In a remote gripper, a motor turns a nut, and the nut draws a lead screw in and out. Design the hollow shaft that carries the nut. Take the thrust bearing's rear face as zero, positive toward the fingers, in mm.

- Thrust bearing 17 × 30 × 7, from 0 to 7; inner ring 21.2 outside. It takes the screw's force both ways.
- Tail bearing 17 × 26 × 5, from -25 to -20.
- Motor rotor, bore 18.04, from -19 to -2; it needs a stop at its front.
- Bronze nut, 14 mm diameter, from -16 to 0.
- The screw's plain 8 mm stem comes back to 0.5 mm before the nut.
- A fixed bush begins at 11.

The force is 800 N at most. Gripping pushes the nut toward the fingers; opening pushes it back. Speed is about 570 rev/min. Two a year, for dry indoor use.

Gripping is the hard direction, so that force should go through solid shoulders. The nut sits in a 14.04 mm bore, open at the rear, and bears on a step down to 10 mm. Chamfers leave 49 mm² of the step in contact, so 800 N is about 16 MPa. A 21 mm collar then passes the force to the thrust bearing's inner ring.

Opening pulls the other way. The nut's bond takes it inside, and a circlip in front of the bearing takes it outside. Its groove is 16.2 mm across and leaves 3.1 mm of wall.

The collar's rear face also stops the rotor. The 10 mm mouth clears the screw's stem by 1 mm all round. The front end stops at 9.6, which is 1.4 mm short of the bush.

It is turned from stainless 303 bar, 34.6 mm long. The thinnest wall is 1.5 mm, under the tail bearing.

The part in CadQuery (millimetres):

```python
"""Gripper quill. The gripper motor's hollow shaft; the nut is bonded in it, against a shoulder. The thrust bearing lies between its collar and a circlip. Its rear face, the brief's zero, is at z = -11 here."""

import cadquery as cq

SLIP = 0.04  # play of a spigot in its seat
TIGHT = 0.02  # interference of a pressed dowel; a bearing has half of it on its journal
BREAK = 0.4  # chamfer of turned edges
END_BREAK = 0.3  # chamfer of the rear end
ROTOR_SEAT = 18
SHAFT_COLLAR = 21
FRONT_BEARING, REAR_BEARING = -11, -36
ROTOR_FRONT = -13

SHAFT_BEARING_WIDTH = 5
THRUST_BEARING_BORE, THRUST_BEARING_WIDTH = 17, 7
NUT_D = 14
NUT_FRONT = -11
QUILL_MOUTH = 10
QUILL_NOSE = 2.6
QUILL_CLIP_GROOVE, QUILL_CLIP_SLOT = 16.2, 1.1  # DIN 471: the groove's diameter and width
QUILL_CLIP_Z = FRONT_BEARING + THRUST_BEARING_WIDTH

BELL_FRONT = REAR_BEARING + SHAFT_BEARING_WIDTH

journal = (THRUST_BEARING_BORE + TIGHT / 2) / 2
seat = ROTOR_SEAT / 2
bore = (NUT_D + SLIP) / 2
collar = SHAFT_COLLAR / 2
mouth = QUILL_MOUTH / 2
groove = QUILL_CLIP_GROOVE / 2
groove_front = QUILL_CLIP_Z + QUILL_CLIP_SLOT
front = QUILL_CLIP_Z + QUILL_NOSE

# narrow faces lose no more than a quarter of their width to a chamfer
seat_break = (seat - journal) / 4
collar_break = (collar - seat) / 4
nose_break = (front - groove_front) / 4

# half section (r, z), counter-clockwise
section = [
    (bore, REAR_BEARING + END_BREAK),
    (bore + END_BREAK, REAR_BEARING),
    (journal - END_BREAK, REAR_BEARING),
    (journal, REAR_BEARING + END_BREAK),
    (journal, BELL_FRONT),
    (seat - seat_break, BELL_FRONT),
    (seat, BELL_FRONT + seat_break),
    (seat, ROTOR_FRONT),
    (collar - collar_break, ROTOR_FRONT),
    (collar, ROTOR_FRONT + collar_break),
    (collar, FRONT_BEARING - BREAK),
    (collar - BREAK, FRONT_BEARING),
    (journal, FRONT_BEARING),
    (journal, QUILL_CLIP_Z),
    (groove, QUILL_CLIP_Z),
    (groove, groove_front),
    (journal, groove_front),
    (journal, front - nose_break),
    (journal - nose_break, front),
    (mouth + BREAK, front),
    (mouth, front - BREAK),
    (mouth, NUT_FRONT + BREAK),
    (mouth + BREAK, NUT_FRONT),
    (bore, NUT_FRONT),
]

result = cq.Workplane("XZ").polyline(section).close().revolve(360, (0, 0, 0), (0, 1, 0))
```
